Carries a mains fan's motor on its bracket and houses the wiring. Datum: bracket face, z = 0, z toward the rotor.
- Bracket: four M4 screws on a 58 mm circle at 45°, reaching 5 mm in.
- Rear bearing: 22 x 7 mm, z = 3.5 to 10.5, pushed forward.
- Steel tube: 14.53 mm, z = 12.2 to 32.2, with a 17.5 mm lip behind. It holds the stator, whose face is at z = 35. The stator's collar round it has a bore of 22.7 mm at z = 17, 21.9 from 26.8 and 19.5 from 33.8.
- Rotor's rear ring: radius 40.9 at z = 26, 41.2 at 31.5, then 44.1. No 1 mm wire may pass.
- Terminal block: 10.4 x 24.4 mm, centred at x = 21.5, reaching z = 10.5.
- Wiring cover: inner face z = 2.3; M3 screws at (±10, 29) and (0, -29), through pads that reach z = 3.
- Cable: 5.4 mm, along +y at z = 6.4, clamped at y = 29, in a rubber grommet with a neck 10.6 mm wide. Earth screw: M4.
- 0.4 N m, 10 N thrust, 2.2 kg; coolant spray; 50,000 a year.

The flange needs bosses, a cup and a long neck in one piece, 50,000 times a year, so it is die-cast in A380. Floor and wall are about 2.5 mm, with 2° of draft on most walls.

Mounting face, bearing seat and tube bore are turned in one chucking, so the bearing runs true to the stator. The bearing seat is 21.99 mm, with an 18.5 mm recess ahead of it that leaves a shoulder for the outer ring only. The neck grips the tube in a 14.5 mm bore, and its tip bears on the stator.

The skirt reaches z = 30 and laps 4 mm over the rotor's ring. Its 0.7 mm gap stops the wire without rubbing.

The M4 threads are 7 mm deep. Torque loads each screw with only 0.4 / (4 x 0.029) = 3.4 N. An 11 x 25 mm window takes the terminal block and sets the stator's angle. A notch squeezes the grommet, a saddle backs the cable, and a small peg beside the earth boss stops the terminal from turning as its screw is tightened.

The part in CadQuery (millimetres):

```python
"""Flange."""

from math import cos, radians, sin, tan
import cadquery as cq

STACK_AT = 35
BEARING_D = 22
BEARING_W = 7
LUG_X = 21.5
BUSHING_STEP_D = 14.5
FLANGE_D, FLANGE_WALL, FLOOR, DRAFT, ROOT_ROUND = 80, 2.5, 10.5, 2, 0.7
MOUNT_PCD, MOUNT_THREAD, MOUNT_DEPTH, MOUNT_BOSS_D, MOUNT_SHOULDER_D = 58, 4, 7, 8.5, 11  # 4 x M4 on 58
HUB_D, HUB_AT, SEAT_FIT, SEAT_CHAMFER, RECESS_D, LIP_SEAT = 28, 3.5, 0.01, 0.4, 18.5, 12.2  # bearing seat 22 M7
NECK = [(11.1, 14.5), (10.5, STACK_AT - 2.2), (9.6, STACK_AT - 1.5), (9.5, STACK_AT)]  # its tip bears on the stack
SKIRT = [(43.5, 15.5), (43.9, 30), (41.8, 30), (41.2, 16.5)]  # laps over the rotor's rear ring, 0.7 clear of it
WINDOW = (11, 25)
WINDOW_ROUND = 3
CABLE_D, CABLE_Z, CABLE_PINCH = 5.4, 6.4, 0.5  # four cores of 0.5 mm2 in the 0.6 jacket that mains needs
CLAMP_Y = 29
CLAMP_W = 9
CLAMP_SEAT_R = 3.4
CLAMP_GAP = 1
LID_AT = 2.3
LID_T = 2
LID_SCREWS, LID_THREAD, LID_SCREW_L, LID_BOSS_D, LID_PAD = [(-10, CLAMP_Y), (10, CLAMP_Y), (0, -CLAMP_Y)], 3, 8, 7, 0.7
EARTH_AT = (-25, 0)
EARTH_SEAT = 7.2
EARTH_THREAD = 4
EARTH_BOSS_D = 9
TERMINAL_TURN = 135
STOP_D, STOP_AT, STOP_H = 2.5, (-3.2, 8), 5  # the earth terminal's barrel bears on this peg as its screw is tightened
NOTCH_W = 9
FLOOR_TOP = FLOOR + FLANGE_WALL
MOUNTS = [(MOUNT_PCD / 2 * cos(radians(a)), MOUNT_PCD / 2 * sin(radians(a))) for a in range(45, 360, 90)]


def lean(height, angle=DRAFT):
    """How far a drafted wall moves over that height."""
    return height * tan(radians(angle))


def revolved(profile, rounds=()):
    """A profile turned about z; rounds: (corner, radius)."""
    section = cq.Sketch().polygon([*profile, profile[0]])
    for corner, radius in rounds:
        section = section.vertices(cq.selectors.NearestToPointSelector((*corner, 0))).fillet(radius).reset()
    return cq.Workplane("XZ").placeSketch(section).revolve(360, (0, 0, 0), (0, 1, 0))


def peg(d, z0, z1, angle=DRAFT):
    """A drafted boss or core pin: d across at its tip z0, wider toward z1."""
    return revolved([(0, z0), (d / 2, z0), (d / 2 + lean(abs(z1 - z0), angle), z1), (0, z1)])


def cable_seat():
    """The round seat in the flange's saddle; it presses into the jacket."""
    z = CABLE_Z + CABLE_D / 2 - CABLE_PINCH - CLAMP_SEAT_R
    return cq.Workplane("XZ", origin=(0, CLAMP_Y, z)).circle(CLAMP_SEAT_R).extrude(CLAMP_W / 2, both=True)


def flange_casting(bore):
    """The flange round a bore of that profile."""
    r, wall = FLANGE_D / 2, lean(FLOOR - LID_AT)
    hub_root, wall_root = (HUB_D / 2 + lean(FLOOR - HUB_AT, 3), FLOOR), (r - FLANGE_WALL - wall, FLOOR)
    skirt_root = (r - 1.5, FLOOR_TOP)
    flange = revolved([*bore, (HUB_D / 2, HUB_AT), hub_root, wall_root, (r - FLANGE_WALL, LID_AT), (r - wall, LID_AT), (r, FLOOR + 0.5),
                       *SKIRT, skirt_root, (HUB_D / 2 - 1, FLOOR_TOP), *NECK], [(NECK[0], 2), (skirt_root, 2)])
    for at in MOUNTS:
        flange = flange.union(peg(MOUNT_BOSS_D, 0, LID_AT).translate((*at, 0)))
        flange = flange.union(peg(MOUNT_SHOULDER_D, LID_AT, FLOOR).translate((*at, 0)))  # the cover laps on it against splashes
    for at in LID_SCREWS:
        flange = flange.union(peg(LID_BOSS_D, LID_AT + LID_PAD, FLOOR).translate((*at, 0)))
    flange = flange.union(peg(EARTH_BOSS_D, EARTH_SEAT, FLOOR).translate((*EARTH_AT, 0)))
    stop = peg(STOP_D, FLOOR - STOP_H, FLOOR, 3).translate((*STOP_AT, 0))
    flange = flange.union(stop.rotate((0, 0, 0), (0, 0, 1), TERMINAL_TURN).translate((*EARTH_AT, 0)))

    # saddle of the cable clamp
    saddle = (
        cq.Workplane("XY", origin=(0, CLAMP_Y, FLOOR))
        .slot2D(CLAMP_W, FLANGE_WALL)
        .extrude(CABLE_Z + CLAMP_GAP / 2 - FLOOR, taper=4)
    )
    flange = flange.union(saddle).cut(cable_seat())

    floor = flange.faces("|Z").filter(lambda f: abs(f.Center().z - FLOOR) < 0.1).sort(lambda f: f.Area())[-1]
    flange = floor.edges().fillet(ROOT_ROUND)

    # notch for the grommet
    notch = (
        cq.Workplane("XY", origin=(0, r, FLOOR))
        .rect(NOTCH_W, 4 * FLANGE_WALL)
        .extrude(-FLOOR, taper=-DRAFT)
    )
    # window for the terminal block
    window = (
        cq.Workplane("XY", origin=(LUG_X, 0, FLOOR_TOP))
        .placeSketch(cq.Sketch().rect(*WINDOW).vertices().fillet(WINDOW_ROUND))
        .extrude(-FLANGE_WALL, taper=-5)
    )
    return flange.cut(notch).cut(window)


SEAT_R = (BEARING_D - SEAT_FIT) / 2
FLANGE_BORE = [(BUSHING_STEP_D / 2, STACK_AT), (BUSHING_STEP_D / 2, LIP_SEAT), (RECESS_D / 2, LIP_SEAT), (RECESS_D / 2, HUB_AT + BEARING_W),
               (SEAT_R, HUB_AT + BEARING_W), (SEAT_R, HUB_AT + SEAT_CHAMFER), (SEAT_R + SEAT_CHAMFER, HUB_AT)]
LID_DEPTH = LID_SCREW_L - LID_T - LID_PAD + 1.2
TAPPED = [(MOUNTS, 0, MOUNT_THREAD, MOUNT_DEPTH), (LID_SCREWS, LID_AT + LID_PAD, LID_THREAD, LID_DEPTH)]
THREAD_PITCH = {3: 0.5, 4: 0.7}

flange = flange_casting(FLANGE_BORE)
for points, z, d, depth in TAPPED:
    holes = cq.Workplane("XY", origin=(0, 0, z)).pushPoints(points)
    flange = flange.cut(holes.circle(d / 2).extrude(depth, combine=False))
    flange = flange.cut(holes.circle((d - THREAD_PITCH[d]) / 2).extrude(depth + 2 * THREAD_PITCH[d], combine=False))
flange = flange.cut(cq.Workplane("XY").center(*EARTH_AT).circle(EARTH_THREAD / 2).extrude(STACK_AT))

result = flange
```
